A safety laser scanner looks out of a niche in a painted plastic cover, and the shiny wall behind it must be lined so that stray light doesn't come back as a false echo. Measured from the niche's upright axis and the ledge at its foot, the wall has a radius of 43.5 mm at the ledge, leans outward by 2°, is truly round over 156°, meets the ledge in a 2 mm fillet, and ends 77 mm up with its upper edge rounded by 7 mm. The scanner's head, 60 mm across, rises through a 66 mm hole in the ledge, centred on the same axis; it leans 2.5° forward, away from the wall, and must stay untouched. The lining carries no load, is wiped with disinfectant, and is needed 400 times a year.

The lining must be matt, black, and follow a wall that is part of a cone. Sintered black nylon powder is matt as it comes out, and at 400 a year it avoids a mould for so small a piece.

It is a 2 mm shell over 140°, which stops 8° short of the round wall's end on each side. Its outside has the wall's 2° lean and stays 0.7 mm off it, room for a bed of silicone. It is 70 mm high, and so ends where the cover's edge begins to round.

At the foot a 45° heel passes over the 2 mm fillet; a square corner would ride up on it. From there a lip turns inward along the ledge, so the shade stands by itself while the silicone sets. The lip ends at a radius of 34.9 mm, outside the 33 mm hole.

The part in FreeCAD (millimetres):

```python
"""Scanner shade. Matt black lining of the niche, against stray echoes."""

import math
import FreeCAD as App
import Part
from FreeCAD import Vector

GROUND = 35
DRAFT = 2
LEDGE_Z = 190
TOWER_Z = 267
LEDGE_R = 7
TOWER_R = 7
ROOT_R = 2
NICHE_R = 43
SHADE_WALL, SHADE_ARC, SHADE_GAP = 2, 140, 0.7


def lean(z):
    return (z - GROUND) * math.tan(math.radians(DRAFT))


heel, height = ROOT_R + 1, TOWER_Z - TOWER_R - LEDGE_Z
low, high = (NICHE_R - SHADE_GAP + lean(LEDGE_Z + z) - lean(LEDGE_Z - 2 * LEDGE_R) for z in (heel, height))
foot = [(low - SHADE_WALL, heel + 1), (low - heel - 3, SHADE_WALL), (low - heel - 5, SHADE_WALL), (low - heel - 5, 0), (low - heel, 0)]
profile = [*foot, (low, heel), (high, height), (high - SHADE_WALL, height)]
face = Part.Face(Part.makePolygon([Vector(x, 0, z) for x, z in [*profile, profile[0]]]))
face.rotate(Vector(0, 0, 0), Vector(0, 0, 1), 90 - SHADE_ARC / 2)
shade = face.revolve(Vector(0, 0, 0), Vector(0, 0, 1), SHADE_ARC)

result = shade
Part.show(result)
```
